Behind the keypad of an outdoor inverter, a 1.6 mm circuit board presses a silicone keymat against a foam seal. The board alone is too limp to keep the seal evenly squeezed. Design the support behind it.

Datum: keypad centre, on the board's back face.
- The foam ring in front of the mat is 75 x 28 on its centre line and 3 wide, squeezed from 3 to 2 mm.
- Fixing points are 2.2 mm screws at (±42, ±13.5), which also pass through the board.
- Two 2 mm silicone pips at (±33, 0) stand 1 mm out of the board's back.
- Key presses add about 3 N, an estimate.
- The board's back carries circuits at up to 5 V.
- The support stands in a 96 mm wide opening of an earthed metal lid.
- Output: 30,000 a year.

Stiffness decides this part. Between screws 84 mm apart, the foam would bow the board and the seal would slacken in the middle. A flat plate is the simplest cure, and it can be stamped in one piece.

I use 3 mm aluminium 5052. Taking 70 GPa against about 22 for the board, it is 70 × 3³/(22 × 1.6³) = 21 times as stiff.

At 94 x 38 the plate covers the whole foam ring and leaves 3.7 mm or more of metal outside each screw hole. It also keeps 1 mm from the lid on each side.

All six holes are 2.6. That clears the 2.2 screws and gives the 2 mm pips room, so the plate lies flat on the board, and one punch size serves for all.

Bare aluminium could short the board's circuits. The plate is therefore tumbled to take off its burrs, then powder-coated.

The part in build123d (millimetres):

```python
"""Keypad backer."""

from build123d import *

SIDES = (-1, 1)


def both(*points):
    """Points on the plate's face, on the left and on the right of x = 0."""
    return [(side * x, z) for side in SIDES for x, z in points]


def row(count, pitch, middle=0):
    return [middle + pitch * (k - (count - 1) / 2) for k in range(count)]


def grid(xs, ys=(0,)):
    return [(x, y) for x in xs for y in ys]


KEYMAT_PIPS = both((33, 0))
BACKER, BACKER_T, BACKER_HOLE, BACKER_HOLES = (94, 38, 3), 3, 2.6, grid(row(2, 84), row(2, 27))  # a plate behind the board keeps the keypad's seal pressed


def rounded(w, h, r, at=(0, 0)):
    with BuildSketch() as s:
        with Locations(at):
            RectangleRounded(w, h, r) if r else Rectangle(w, h)
    return s.sketch


with BuildPart() as p:
    extrude(rounded(*BACKER), BACKER_T)
    with Locations(*BACKER_HOLES, *KEYMAT_PIPS):
        Hole(BACKER_HOLE / 2)

result = p.part
```
